This half-ring carries one pole of an alternator's spinning rectifier. Datum: shaft axis, rotor face; angles clockwise from the half's middle, seen from above.

- Rotor: 8 mm dowels, 6 mm proud, radius 97.5, ±37°.
- Brass parts held, each grooved 2 wide, 1 deep at mid-height:
  - four, 11 × 16 high, from the rotor face; radius 97.5, ±22.5° and ±67.5°
  - three, 11 × 14, tops at 35; radius 120, 0° and ±60°
  - one, 11 × 14, top at 26; radius 98.5, 80.5°
  - three, 14 × 11, tops at 24.2; radius 93.5, 0° and ±52°, under 14 mm washers
- M5 bolts enter the 14 mm long parts from below, by 8 mm socket; M6 studs enter the last three from above.
- A live 120 °C plate, notched Ø20 at radius 120, lies at 26; support its ends, with air beneath.
- Shaft 115 mm; turning diameter 300 mm.
- 2,600 N outward; 5.5 mm live-to-earth.
- 2,000 a year.

The base must insulate, stay stiff beside a 120 °C plate and hold eleven brass parts in position. Glass-filled polyester BMC does this, and 2,000 a year justifies a compression mould with the brass loaded into it.

The floor is 10 mm thick with 4.5 mm ribs, and walls have 1° draft. Wells 14 mm wide under the bolted sleeves admit a socket and open toward the rotor, so the mould needs no side cores. Sleeves stand 0.5 mm above their bosses, so clamping never squeezes resin. Recesses 14.6 mm wide and 1.3 mm deep keep the 14 mm washers in place.

One end rib and one short post reach 26 mm to support the plate's ends. The curved rib otherwise stops at 17 mm, leaving 9 mm for air.

The dowels enter an 8.1 mm hole and a 9.5 mm long slot, both 7 mm deep. The slot points at the hole to absorb shrinkage scatter, and both resist the outward pull: 2,600/(2 × 8 × 6) = 27 MPa.

The model, in FreeCAD:

```python
"""Positive base."""

import FreeCAD as App
import Part
from FreeCAD import Vector
from math import acos, atan2, cos, degrees, hypot, radians, sin, sqrt, tan

POSITIVE, NEGATIVE = -1, 1  # left, right
DIODE_R, DIODE_ANGLES = 93.5, (52, 0, -52)
AC_R, AC_ANGLES = 120, (60, 0, -60)
END_R, END_ANGLE = 98.5, 80.5  # DC stud at one end, varistor at the other
ROTOR_R, ROTOR_ANGLES = 97.5, (67.5, 22.5, -22.5, -67.5)  # 8 x M6 at 9 N m on PCD 195 of the exciter rotor
DOWEL_ANGLE, DOWEL_HOLE, DOWEL_SLOT, DOWEL_DEPTH = 37, 8.1, 9.5, 7  # two ISO 2338 8 m6 dowels of the rotor locate a half
DRAFT, EDGE_R, CORNER_R, BLEND_R = 1, 1.5, 3, 1.4
BASE_IN, BASE_OUT, BASE_END, FLOOR_H = 65.5, 121.5, 5, 10
RIB_T, RIB_TOP, RIB_EDGE, RIB_INSET = 4.5, 26, 1, 0.5
END_RIB_Y = (73, 119)  # only the DC end has this rib, so the bases are handed
SPOKE_TOP = 24
ARC_RIB_R, ARC_RIB_TOP, ARC_POST_SWEEP = 84, 17, 10  # low but for its varistor end, so that air is flung out under the plate
FOOT_R, FOOT_D, FOOT_H, BOSS_D, BOSS_H = 121.5, 22.5, 24, 18, 34.5
PROUD = 0.5  # of the brass over its boss, so that nuts and plate clamp no resin
AC_SEAT = BOSS_H + PROUD
DC_BOSS_D, HEAD_WELL_D = 20, 14  # room for an 8 mm socket
DIODE_BOSS_D, DIODE_WELL_D = 22, 11
INSERT_BOSS_D, INSERT_BOSS_H = 18, 19
INSERT_D, NECK_DEPTH, NECK_W = 11, 1, 2
DIODE_INSERT_D, DIODE_INSERT_H = 14, 11
SLEEVE_H = 14
INSERT_H = 16
SPRING_H = 1.8
SPRING_RECESS_D = 14.6  # keeps it in place while the plate goes on
SPRING_SEAT = RIB_TOP - SPRING_H
UP = Vector(0, 0, 1)
SLOPE = tan(radians(DRAFT))


def polar(radius, *angles, z=0, side=NEGATIVE):
    """Points of a half, about the shaft's axis."""
    return [Vector(side * radius * cos(radians(a)), radius * sin(radians(a)), z) for a in angles]


def edges_at(shape, z):
    """Edges that lie level at a height."""
    return [e for e in shape.Edges if abs(e.CenterOfMass.z - z) < 1e-4]


def arc(center, radius, start, end):
    return Part.Arc(*[center + p for p in polar(radius, start, (start + end) / 2, end)]).toShape()


def slot(start, end, width, z=0):
    """Outline of a straight slot between the centres of its ends."""
    start, end = start + UP * z, end + UP * z
    angle = degrees(atan2(end.y - start.y, end.x - start.x))
    across = polar(width / 2, angle + 90)[0]
    return Part.Wire([arc(end, width / 2, angle - 90, angle + 90),
                      Part.makeLine(end + across, start + across),
                      arc(start, width / 2, angle + 90, angle + 270),
                      Part.makeLine(start - across, end - across)])


def arc_slot(start, end, width, z=0):
    """Outline of a slot along the arc rib's centre line, between two angles."""
    first, last = polar(ARC_RIB_R, start, end, z=z)
    return Part.Wire([arc(UP * z, ARC_RIB_R + width / 2, start, end),
                      arc(last, width / 2, end, end + 180),
                      arc(UP * z, ARC_RIB_R - width / 2, end, start),
                      arc(first, width / 2, start + 180, start + 360)])


def floor_outline(z):
    """The floor's outline at a height, with draft."""
    inset = z * SLOPE
    corner_r = CORNER_R - inset
    x = BASE_END + CORNER_R
    y_in = sqrt((BASE_IN + CORNER_R) ** 2 - x ** 2)
    y_out = sqrt((BASE_OUT - CORNER_R) ** 2 - x ** 2)
    a_in, a_out = degrees(atan2(y_in, x)), degrees(atan2(y_out, x))
    end_x = BASE_END + inset
    return Part.Wire([arc(UP * z, BASE_OUT - inset, -a_out, a_out),
                      arc(Vector(x, y_out, z), corner_r, a_out, 180),
                      Part.makeLine(Vector(end_x, y_out, z), Vector(end_x, y_in, z)),
                      arc(Vector(x, y_in, z), corner_r, 180, 180 + a_in),
                      arc(UP * z, BASE_IN + inset, a_in, -a_in),
                      arc(Vector(x, -y_in, z), corner_r, 180 - a_in, 180),
                      Part.makeLine(Vector(end_x, -y_in, z), Vector(end_x, -y_out, z)),
                      arc(Vector(x, -y_out, z), corner_r, 180, 360 - a_out)])


def pin(d, height):
    """A cylinder with draft."""
    return Part.makeCone(d / 2, d / 2 - height * SLOPE, height)


def boss(d, height, edge=EDGE_R):
    part = pin(d, height)
    return part.makeFillet(edge, edges_at(part, height))


def rib(outline, top):
    """A wall that rises out of the floor."""
    sections = [outline(RIB_T + 2 * (FLOOR_H - z) * SLOPE, z) for z in (FLOOR_H / 2, top)]
    part = Part.makeLoft(sections, True, True)
    return part.makeFillet(RIB_EDGE, edges_at(part, top))


def stud_seats(side):
    """Top faces of the stud sleeves."""
    return polar(AC_R, *AC_ANGLES, z=AC_SEAT, side=side) + polar(END_R, END_ANGLE, z=RIB_TOP, side=side)


def diode_seats(side):
    """Top faces of the diode inserts."""
    return polar(DIODE_R, *DIODE_ANGLES, z=SPRING_SEAT, side=side)


def rotor_seats(side):
    return polar(ROTOR_R, *ROTOR_ANGLES, side=side)


def dowel_holes(side):
    """A hole and a slot that points at it: both take the half's outward pull."""
    hole, slot_center = polar(ROTOR_R, DOWEL_ANGLE, -DOWEL_ANGLE, side=side)
    reach = Vector(0, (DOWEL_SLOT - DOWEL_HOLE) / 2, 0)
    outline = slot(slot_center - reach, slot_center + reach, DOWEL_HOLE)
    return [Part.makeCylinder(DOWEL_HOLE / 2, DOWEL_DEPTH, hole),
            Part.Face(outline).extrude(UP * DOWEL_DEPTH)]


def base_body(side):
    """The base's outer form: floor, terminal bosses and ribs."""
    end_x = BASE_END + RIB_INSET + RIB_T / 2
    sweep = degrees(acos(end_x / ARC_RIB_R))

    def arc_rib(width, z):
        return arc_slot(-sweep, sweep - 0.5, width, z)  # its far end stops inside the end rib

    def arc_post(width, z):
        return arc_slot(-sweep, ARC_POST_SWEEP - sweep, width, z)

    def end_rib(width, z):
        return slot(Vector(end_x, END_RIB_Y[0] + RIB_T / 2, 0), Vector(end_x, END_RIB_Y[1] - RIB_T / 2, 0), width, z)

    def spoke(width, z):
        return slot(Vector(BASE_IN + RIB_INSET + RIB_T / 2, 0, 0), Vector(DIODE_R - RIB_T / 2, 0, 0), width, z)

    body = Part.makeLoft([floor_outline(0), floor_outline(FLOOR_H)], True, True)
    body = body.makeFillet(EDGE_R, edges_at(body, FLOOR_H))

    foot = boss(FOOT_D, FOOT_H).translated(Vector(FOOT_R, 0, 0))
    body = body.fuse([foot.rotated(Vector(0, 0, 0), UP, a) for a in AC_ANGLES]).removeSplitter()

    # blend the feet into the floor's top and outer wall
    feet = polar(FOOT_R, *AC_ANGLES)
    blend = []
    for e in body.Edges:
        p = e.valueAt((e.FirstParameter + e.LastParameter) / 2)
        distance = min(hypot(p.x - f.x, p.y - f.y) for f in feet)
        if 0.01 < p.z < FLOOR_H + 0.01 and abs(distance - (FOOT_D / 2 - p.z * SLOPE)) < 0.01:
            blend.append(e)
    body = body.makeFillet(BLEND_R, blend)
    body = body.makeFillet(EDGE_R, edges_at(body, 0))

    ac_boss = boss(BOSS_D, BOSS_H - FLOOR_H)
    body = body.fuse([ac_boss.translated(p) for p in polar(AC_R, *AC_ANGLES, z=FLOOR_H)])
    body = body.fuse([rib(arc_rib, ARC_RIB_TOP), rib(arc_post, RIB_TOP), rib(end_rib, RIB_TOP)])
    spoke_rib = rib(spoke, SPOKE_TOP)
    body = body.fuse([spoke_rib.rotated(Vector(0, 0, 0), UP, a) for a in DIODE_ANGLES])
    diode_boss = boss(DIODE_BOSS_D, RIB_TOP - PROUD - FLOOR_H)
    body = body.fuse([diode_boss.translated(p) for p in polar(DIODE_R, *DIODE_ANGLES, z=FLOOR_H)])
    body = body.cut([Part.makeCone(SPRING_RECESS_D / 2, SPRING_RECESS_D / 2 + SPRING_H * SLOPE, SPRING_H, p)
                     for p in diode_seats(NEGATIVE)])
    dc_boss = boss(DC_BOSS_D, RIB_TOP - PROUD - FLOOR_H)
    body = body.fuse([dc_boss.translated(p) for p in polar(END_R, END_ANGLE, z=FLOOR_H)])
    insert_boss = boss(INSERT_BOSS_D, INSERT_BOSS_H - FLOOR_H)
    body = body.fuse([insert_boss.translated(p) for p in polar(ROTOR_R, *ROTOR_ANGLES, z=FLOOR_H)])
    body = body.removeSplitter()
    return body if side == NEGATIVE else body.mirror(Vector(0, 0, 0), Vector(1, 0, 0))


def base_inserts(side):
    """The brass parts, as they lie in the finished base."""
    return [*[make_diode_insert().translated(p - UP * DIODE_INSERT_H) for p in diode_seats(side)],
            *[make_rotor_insert().translated(p) for p in rotor_seats(side)],
            *[make_stud_sleeve().translated(p - UP * SLEEVE_H) for p in stud_seats(side)]]


def anchor(d, height):
    """The outside of a brass part: knurled against turning and necked against pulling out."""
    part = Part.makeCylinder(d / 2, height)  # the knurl is drawn plain
    neck_base = UP * ((height - NECK_W) / 2)
    neck = Part.makeCylinder(d, NECK_W, neck_base).cut(Part.makeCylinder(d / 2 - NECK_DEPTH, NECK_W, neck_base))
    return part.cut(neck)


def make_diode_insert():
    """The diode screws into it from above and clamps plate and spring washer on its chamfered end, metal on metal."""
    return anchor(DIODE_INSERT_D, DIODE_INSERT_H)


def make_rotor_insert():
    """Takes a screw from the exciter rotor; blind, to keep the resin out."""
    return anchor(INSERT_D, INSERT_H)


def make_stud_sleeve():
    """A terminal's bolt is screwed up through it until its washer seats, so that no resin is clamped."""
    return anchor(INSERT_D, SLEEVE_H)


side = POSITIVE

base = base_body(side)
for seats, well_d, brass_h in (stud_seats(side), HEAD_WELL_D, SLEEVE_H), (diode_seats(side), DIODE_WELL_D, DIODE_INSERT_H):
    base = base.cut([pin(well_d, p.z - brass_h).translated(Vector(p.x, p.y, 0)) for p in seats])
base = base.cut(dowel_holes(side))
base = base.cut(base_inserts(side))

result = base
Part.show(result)
```
